Inside a robot joint, a round driver board stands 12 mm above an aluminium end plate. Its power transistors must lose their heat into that plate.

- Two of these parts share 6.5 W under each board.
- A soft thermal pad, 2.5 mm thick, goes between part and board. It works when squeezed to 2 mm, and is cut to suit the part.
- The plate offers two M3 threads, 10 mm apart.
- Free space round the middle of the two threads: 22 mm along their line and 14 mm across, between a brake, a cable hole and a post.
- Nothing hard may press through the pad toward the live board.
- The part should add no more than 2 K.
- Three joints of each robot need them: 600 a year.

12 mm of height less 2 mm of squeezed pad leaves a block 10 mm high. I saw it from 6061 bar and drill it, so the only work is a cut and two holes.

The footprint of 20 × 12 mm fills most of the free space and keeps 1 mm to each neighbour. Half of 6.5 W through 10 mm of aluminium with 240 mm² gives 3.25 × 0.010 / (167 × 0.00024) = 0.8 K, and a little more for the screw holes. In steel, at 50 W/mK, it would be 2.7 K and over the limit. The dry joint under the aluminium block counts too. The two screws press it with over 10 MPa, where bare aluminium has at most about 0.4 × 10⁻⁴ m²K/W: 3.25 × 0.00004 / 0.00022 = 0.6 K. With 0.9 K for the drilled block, the part adds about 1.5 K, within the 2 K.

Both M3 screws are countersunk, and their heads lie 0.25 mm under the top face. The pad therefore rests on a flat surface and no head can push through it. Tumbling removes burrs that could cut the pad.

The model, in CadQuery:

```python
"""Heat block. Leads the heat of the driver's bridge from a gap pad under the board into the end plate."""

import cadquery as cq

SINK = 0.25  # a countersunk head lies this far under its face
HEAT_BLOCK = (20, 12, 10)
HEAT_BLOCK_SCREW = 5
CLEARANCE = {2.5: 2.9, 3: 3.4, 4: 4.5, 5: 5.5, 6: 6.6, 8: 9, 10: 11}


def sunk(m):
    """Clearance and countersink for ISO 10642."""
    mouth = 2.24 * m + 2 * SINK
    return CLEARANCE[m], mouth, 90


block = (
    cq.Workplane("XY")
    .box(*HEAT_BLOCK, centered=(True, True, False))
    .faces(">Z")
    .workplane(origin=(0, 0, HEAT_BLOCK[2]))
    .pushPoints([(HEAT_BLOCK_SCREW, 0), (-HEAT_BLOCK_SCREW, 0)])
    .cskHole(*sunk(3))
)

result = block
```
